Six diodes turn with an alternator's rotor and feed its field. Design the insulating disc that holds them on the shaft.

- Shaft: 91.92 mm seat, ending forward at a 105 mm shoulder. The disc comes on from the rear.
- On its rear face lie two live half-ring plates, 6 mm thick, from 58 to 102 mm radius, with about 60 V between them.
- Each plate has three M8 diode studs at 80 mm radius, at 55, 90 and 125 degrees on one plate and opposite on the other. They stick out 5 mm in front of the plate.
- Plate screws: M6 × 20 at 85 mm radius, at 20, 160, 200 and 340 degrees; 13 mm of each reaches past the plate.
- Two 6 mm field leads run forward at 68 mm radius, at 38 and 218 degrees.
- Speed 1,500 rpm; each loaded plate weighs about 0.25 kg.

Fifty are needed each year.

G10, a glass-epoxy laminate, insulates and still holds a thread, so one disc can carry both live plates and keep them apart. The plates begin 12 mm outside the shaft, with bare laminate between.

At 157 rad/s a plate pulls outward with 0.25 × 157² × 0.057 = 350 N, shared by two M6 screws. The disc is 20 mm thick, so the screws get 13 mm of thread and their tips stay inside. Its 210 mm diameter supports the plates to 3 mm beyond their rims.

Six 16 mm holes clear the stud ends, and two 8 mm holes pass the field leads. All go straight through, which keeps the drilling simple.

The 92 mm bore is 0.08 mm wider than the seat, which leaves room for epoxy glue, and a 1 mm lead-in at the front helps it onto the seat. For 50 a year, turning the disc and drilling it needs no mould.

The model, in FreeCAD:

```python
"""Rectifier carrier.

x runs forward along the shaft from the rear of the diode plates, so the disc's rear face lies at x = 6.
Angles run from +y toward +z: anticlockwise, seen from the front.
"""

import math
import FreeCAD as App
import Part
from FreeCAD import Vector

CARRIER_SEAT = 92
CARRIER_D = 210
CARRIER_T = 20
DIODE_PLATE_T = 6
PX = Vector(1, 0, 0)


def polar(r, angle):
    return r * math.cos(math.radians(angle)), r * math.sin(math.radians(angle))


def circle_of(d, count, start=0):
    return [polar(d / 2, start + 360 * k / count) for k in range(count)]


def discs(d, places, start, end):
    return [Part.makeCylinder(d / 2, end - start, Vector(start, y, z), PX) for y, z in places]


def seat(mouth, end, d, lead=1):
    """A bore with a lead-in at its mouth."""
    r, inward = d / 2, math.copysign(lead, end - mouth)
    profile = [(mouth, 0), (mouth, r + lead), (mouth + inward, r), (end, r), (end, 0), (mouth, 0)]
    section = Part.Face(Part.makePolygon([Vector(x, y, 0) for x, y in profile]))
    return section.revolve(Vector(0, 0, 0), PX, 360)


DIODE_PLATE_BOLTS = [polar(85, a) for a in (20, 160, 200, 340)]
DIODES = [polar(80, a + turn) for turn in (0, 180) for a in (55, 90, 125)]
FIELD_LEADS = circle_of(136, 2, 38)

span = DIODE_PLATE_T, DIODE_PLATE_T + CARRIER_T
part = Part.makeCylinder(CARRIER_D / 2, CARRIER_T, Vector(DIODE_PLATE_T, 0, 0), PX)
part = part.cut(seat(*span[::-1], CARRIER_SEAT))
part = part.cut(discs(16, DIODES, *span) + discs(8, FIELD_LEADS, *span) + discs(6, DIODE_PLATE_BOLTS, *span))

result = part
Part.show(result)
```
